One piece sits on each end of a wound stator core, keeps the end turns off the iron and carries the coils' terminals. Both ends use the same part: 40,000 a year.

Datum: the core's end face, on the axis, with a tooth along X. The core has twelve parallel teeth 11 wide, with slots from 40.2 to 52 mm radius and 3 mm mouths. Three radial slots, 3.2 x 3.8, lie on a 110 circle at 0°, 180° and 270°. The films that line the slots stand 3 mm out of the core, and those between the coils 9 mm. Coils lie between 41 and 51.5 radius, and their end turns rise 7.9 mm at the inside and 10.4 mm at most.

At one of the ends, each tooth has two 1.2 mm pins at (53.9, ±4), pressed in 4 mm from a level of 8.5. A 1.6 mm circuit board lies at 12.5, with 2.3 mm holes on a 108.6 circle at 15°, 165°, 255° and 285°.

The rotor is 74.7 across and the housing 116 inside. Stay under 20 mm above the core. At the end without pins, the motor's flange has 3 mm ribs every 45° from 0°, which come within 16 mm of the core. It sees 140 °C, and soldering at the pins.

Heat from the winding and from soldering calls for PPS-GF40, injection moulded and parted at the face on the core.

A 1.5 mm plate lies on the iron. A guard 9 mm high keeps the coils from the rotor, and a wall 8 mm high backs them. Over each tooth a rounded crown rises to 4.2 mm, above the 3 mm of film, so the wire never bends over a film's edge. The crowns are hollow underneath, which keeps the walls even. The hollows end at 51.9 mm radius, 0.1 mm short of the feet of the pins' posts: at 52.5 mm the feet would run 0.4 mm into them, and their draft would make an undercut of 0.03 mm there.

Three 3.1 mm pegs enter the core's radial slots with 0.05 mm at each flank, and can shift lengthwise as the moulding shrinks. Twenty-four posts, 3.8 across, have 1.15 mm holes that grip the pins.

Four pillars carry the board at 12.5 mm. They stand at 15°, 165°, 255° and 345°, so it goes on one way only: with the last at 285° it would also fit upside down, with its circuit mirrored. The board's designer is asked to move its hole at 285° to 345° to suit. The pillars' 4.5 mm pegs top out at 17 mm, above the pins at 15, so they find the board's holes first. At the other end they stand between the flange's ribs, 15° from the nearest.

The part in CadQuery (millimetres):

```python
"""End insulator. It carries the end turns and the terminal pins. Origin: the middle of the face that lies on the stack."""

import math
import cadquery as cq

DRAFT_IN = 2.5
DRAFT_DEEP = 1
DRAFT_PLASTIC = 0.6
STATOR_BORE = 76
SLOTS = 12
TOOTH_W, SLOT_MOUTH, SLOT_FRONT, SLOT_BACK = 11, 3, 40.2, 52
STACKING_PCD = 110
FORMER_D, FORMER_BORE, FORMER_T, FORMER_PLAY, FORMER_PEG = 114, 76.8, 1.5, 0.05, (3.1, 4)
FORMER_WALL, FORMER_WALL_H, GUARD_D, GUARD_H, CROWN_H = (106, 110.4), 8, 80, 9, 4.2
COIL_R = 1.2
TERMINAL, TERMINAL_FIT, TERMINAL_SUNK, TERMINAL_AT, TERMINAL_POST_D, TERMINAL_POST_H = (1.2, 10.5), 0.05, 4, (53.9, 4), 3.8, 8.5
BOARD_H = 12.5
PILLAR_PCD, PILLAR_D, PILLAR_ANGLES = 108.6, 4, (15, 165, 255, 345)  # no turn or flip repeats them, so the board goes on one way only
BOARD_PEG_D = 2.1
BOARD_PEG_L = 4.5


def tan(degrees):
    return math.tan(math.radians(degrees))


def turned(point, degrees):
    """The point turned about the origin."""
    c, s = math.cos(math.radians(degrees)), math.sin(math.radians(degrees))
    return (point[0] * c - point[1] * s, point[0] * s + point[1] * c)


STACKING_ANGLES = (180, 270, 0)  # the core has no slot at 90 degrees
STACKING_PINS = [turned((STACKING_PCD / 2, 0), angle) for angle in STACKING_ANGLES]
BOARD_PEGS = [turned((PILLAR_PCD / 2, 0), angle) for angle in PILLAR_ANGLES]
TOOTH_ANGLES = [k * 360 / SLOTS for k in range(SLOTS)]
SLOT_ANGLES = [angle + 180 / SLOTS for angle in TOOTH_ANGLES]
COIL_ENDS = [(TERMINAL_AT[0], side * TERMINAL_AT[1]) for side in (-1, 1)]  # start, finish
TERMINALS = [(end, angle) for angle in TOOTH_ANGLES for end in COIL_ENDS]
# The start on the second tooth and the finish on the last sit in the bare wall, without a post
POSTS = TERMINALS[:2] + TERMINALS[3:-1]


def drafted(d, z0, z1, draft):
    """A cone that is d across at z0 and narrows toward z1."""
    height = abs(z1 - z0)
    direction = cq.Vector(0, 0, 1 if z1 > z0 else -1)
    return cq.Workplane(obj=cq.Solid.makeCone(d / 2, d / 2 - height * tan(draft), height, cq.Vector(0, 0, z0), direction))


def placed(tool, locations):
    """Copies of the tool at these locations."""
    return cq.Workplane(obj=cq.Compound.makeCompound([tool.val().moved(location) for location in locations]))


def at(points):
    return [cq.Location(cq.Vector(x, y, 0)) for x, y in points]


def around(angles):
    return [cq.Location(cq.Vector(0, 0, 0), cq.Vector(0, 0, 1), angle) for angle in angles]


def slot_half_width(u, inset=0):
    """Half the width of a slot, u from the axis along its middle line; the teeth have parallel sides."""
    return u * tan(180 / SLOTS) - (TOOTH_W / 2 + inset) / math.cos(math.pi / SLOTS)


def slot_room(inset):
    """A slot's four corners, drawn in from the iron by the inset; a negative one puts them over the iron."""
    front, back = SLOT_FRONT + inset, SLOT_BACK - inset
    half = [(front, -slot_half_width(front, inset)), (back, -slot_half_width(back, inset))]
    return half + [(u, -v) for u, v in half[::-1]]


lean = tan(DRAFT_PLASTIC)
inner, outer, crown_half = FORMER_WALL[0] / 2, FORMER_WALL[1] / 2, TOOTH_W / 2 - FORMER_PLAY

# The way through plate and guard for the liner, the coils and the winding needle
window = cq.Workplane("XY").polyline(slot_room(-FORMER_PLAY)).close().extrude(FORMER_T).edges("|Z").fillet(0.5)
mouth_top = GUARD_H + 1
mouth_half = SLOT_MOUTH / 2 + (mouth_top - FORMER_T) * tan(DRAFT_DEEP)
mouth = (
    cq.Workplane("YZ", origin=(STATOR_BORE / 2 - 1, 0, 0))
    .polyline([(-SLOT_MOUTH / 2, 0), (SLOT_MOUTH / 2, 0), (SLOT_MOUTH / 2, FORMER_T),
               (mouth_half, mouth_top), (-mouth_half, mouth_top), (-SLOT_MOUTH / 2, FORMER_T)])
    .close()
    .extrude(SLOT_FRONT + 2 - (STATOR_BORE / 2 - 1))
)
opening = window.union(mouth)

# A rounded crown on a tooth, which carries the wire over the liners' ends; it is cored from below, round a rib
flank = [(crown_half - 0.05, FORMER_T), (crown_half - 0.1, CROWN_H)]
crown = (
    cq.Workplane("YZ", origin=(GUARD_D / 2 - 1, 0, 0))
    .polyline(flank + [(-y, z) for y, z in flank[::-1]])
    .close()
    .extrude(inner - GUARD_D / 2 + 1.5)
    .edges("|X and >Z")
    .fillet(COIL_R)
)

# The hollows end short of the terminal posts' feet, whose draft would be an undercut in them
hollow_end = TERMINAL_AT[0] - TERMINAL_POST_D / 2 - 0.1
hollow_x = (GUARD_D / 2 + hollow_end) / 2
hollow_y = (FORMER_T / 2 + crown_half - FORMER_T) / 2
hollow_outline = (
    cq.Sketch()
    .push([(hollow_x, -hollow_y), (hollow_x, hollow_y)])
    .rect(hollow_end - GUARD_D / 2, crown_half - FORMER_T - FORMER_T / 2)
    .reset()
    .vertices()
    .fillet(0.5)
)
hollows = cq.Workplane("XY").placeSketch(hollow_outline).extrude(CROWN_H - FORMER_T, taper=DRAFT_IN)

# The plate, with a guard inside the coils and a wall outside them
wall_foot = outer + FORMER_WALL_H * lean
former = (
    cq.Workplane("XZ")
    .polyline([(FORMER_BORE / 2, 0), (FORMER_D / 2, 0), (FORMER_D / 2 - 0.05, FORMER_T), (wall_foot, FORMER_T),
               (outer, FORMER_WALL_H), (inner + FORMER_WALL_H * lean, FORMER_WALL_H), (inner, FORMER_T), (GUARD_D / 2, FORMER_T),
               (GUARD_D / 2 - GUARD_H * lean, GUARD_H), (FORMER_BORE / 2 + GUARD_H * lean, GUARD_H)])
    .close()
    .revolve(360, (0, 0, 0), (0, 1, 0))
    .edges("%CIRCLE")
    .filter(lambda e: abs(e.radius() - wall_foot) < 0.01)
    .fillet(0.5)
)
former = former.union(placed(crown, around(TOOTH_ANGLES)))
former = former.cut(placed(hollows, around(TOOTH_ANGLES)))
former = former.cut(placed(opening, around(SLOT_ANGLES)))

post = drafted(TERMINAL_POST_D, FORMER_T / 2, TERMINAL_POST_H, DRAFT_DEEP)
post_places = [cq.Location(cq.Vector(*turned(end, angle), 0), cq.Vector(0, 0, 1), angle) for end, angle in POSTS]
former = former.union(placed(post, post_places))
pin_holes = (
    cq.Workplane("XY", origin=(0, 0, TERMINAL_POST_H))
    .pushPoints([turned(end, angle) for end, angle in TERMINALS])
    .circle((TERMINAL[0] - TERMINAL_FIT) / 2)
    .extrude(-TERMINAL_SUNK)
)
former = former.cut(pin_holes)

pillar = drafted(PILLAR_D, FORMER_T / 2, BOARD_H, DRAFT_DEEP).union(
    drafted(BOARD_PEG_D, BOARD_H, BOARD_H + BOARD_PEG_L, 2 * DRAFT_IN)
)
former = former.union(placed(pillar, at(BOARD_PEGS)))
former = former.union(placed(drafted(FORMER_PEG[0], 0, -FORMER_PEG[1], DRAFT_IN), at(STACKING_PINS)))

result = former
```
